The lid of a bee smoker turns on a 3 mm pin, and this part holds that pin to the pot. The pot is a thin steel cylinder of 50 mm radius that takes 3 mm rivets; the pin's axis lies 71 mm from the pot's axis and 154 mm above its bottom rim. The lid's own two knuckles, 6.2 mm wide and about 6.3 mm across, sit on the pin at the two ends of a 25 mm length. Pulling the lid free presses the pin toward the pot's bottom with about 25 N. The smoker is used and dropped outdoors, and 10,000 are made a year.

The pin stands 21 mm off the wall, so the leaf is a sloping arm. I use S355 strip, 1.52 mm thick and 25 mm wide, pierced, notched, curled and bent in a progressive die, then tinned.

The lower end lies flat on the pot, with two rivets in line at 86 and 98 mm. In line, they need no curve in the leaf to match the wall. At 106 mm it bends out by about 26 degrees and runs straight to the pin. There it curls 270 degrees to a 3.3 mm bore, which leaves the pin 0.3 mm of play.

The greatest bending runs from the knee down to the upper rivet: 25 N x 20 mm = 500 Nmm. Across the rivet's hole the section is 21.8 x 1.52² / 6 = 8.4 mm³, which gives 60 MPa. The curl is notched to 12 mm wide in the middle, which leaves 6.5 mm at each end for the lid's knuckles. The lower corners are rounded to 2.5 mm, for the hand.

The model, in CadQuery:

```python
"""Pot leaf."""

import math
import cadquery as cq

PLATE, PLATE_R = 1.52, 1.6  # the strip's thickness and its inside bend radius
RIVET_HOLE = 3.2
POT_R = 50
PIN_X = 71
PIN_Z = 154
KNUCKLE_R = 1.65
KNUCKLE_TURN = 270
KNUCKLE_W = 12
LEAF_W = 25
POT_LEAF_END, POT_LEAF_KNEE, POT_LEAF_RIVETS = 79, 106, [86, 98]
KNEE = PLATE_R + PLATE


def sin(angle):
    return math.sin(math.radians(angle))


def cos(angle):
    return math.cos(math.radians(angle))


def around(centre, radius, angle):
    """A point on a circle in the section."""
    return centre[0] + radius * cos(angle), centre[1] + radius * sin(angle)


LEAF_RIVETS = [(0, z) for z in POT_LEAF_RIVETS]
LEAF_SPAN = (PIN_Z - POT_LEAF_KNEE, PIN_X - POT_R - KNEE)
LEAF_SLOPE = math.degrees(math.atan2(LEAF_SPAN[1], LEAF_SPAN[0]) + math.asin((KNEE + KNUCKLE_R) / math.hypot(*LEAF_SPAN)))
LEAF_NECK, LEAF_CORNER = 4, 2.5

knee = (POT_R + KNEE, POT_LEAF_KNEE)
pin = (PIN_X, PIN_Z)
knuckle_start = -LEAF_SLOPE
knuckle_middle = knuckle_start + KNUCKLE_TURN / 2
knuckle_end = knuckle_start + KNUCKLE_TURN

leaf = (
    cq.Workplane("XZ")
    .moveTo(POT_R, POT_LEAF_END)
    .lineTo(POT_R, POT_LEAF_KNEE)
    .threePointArc(around(knee, KNEE, 180 - LEAF_SLOPE / 2), around(knee, KNEE, 180 - LEAF_SLOPE))
    .lineTo(*around(pin, KNUCKLE_R, knuckle_start))
    .threePointArc(around(pin, KNUCKLE_R, knuckle_middle), around(pin, KNUCKLE_R, knuckle_end))
    .lineTo(*around(pin, KNUCKLE_R + PLATE, knuckle_end))
    .threePointArc(around(pin, KNUCKLE_R + PLATE, knuckle_middle), around(pin, KNUCKLE_R + PLATE, knuckle_start))
    .lineTo(*around(knee, PLATE_R, 180 - LEAF_SLOPE))
    .threePointArc(around(knee, PLATE_R, 180 - LEAF_SLOPE / 2), (POT_R + PLATE, POT_LEAF_KNEE))
    .lineTo(POT_R + PLATE, POT_LEAF_END)
    .close()
    .extrude(LEAF_W / 2, both=True)
    .edges("|X")
    .edges("<Z")
    .fillet(LEAF_CORNER)
)

# room for the lid leaf's knuckles
room = (
    cq.Workplane("XY")
    .pushPoints([(0, side * LEAF_W / 2) for side in (-1, 1)])
    .box(2 * LEAF_NECK, LEAF_W - KNUCKLE_W, 2 * LEAF_NECK)
    .rotate((0, 0, 0), (0, 1, 0), LEAF_SLOPE)
    .translate((PIN_X, 0, PIN_Z))
)

rivet_holes = (
    cq.Workplane("YZ", origin=(POT_R - PLATE / 2, 0, 0))
    .pushPoints(LEAF_RIVETS)
    .circle(RIVET_HOLE / 2)
    .extrude(2 * PLATE)
)

result = leaf.cut(room).cut(rivet_holes)
```
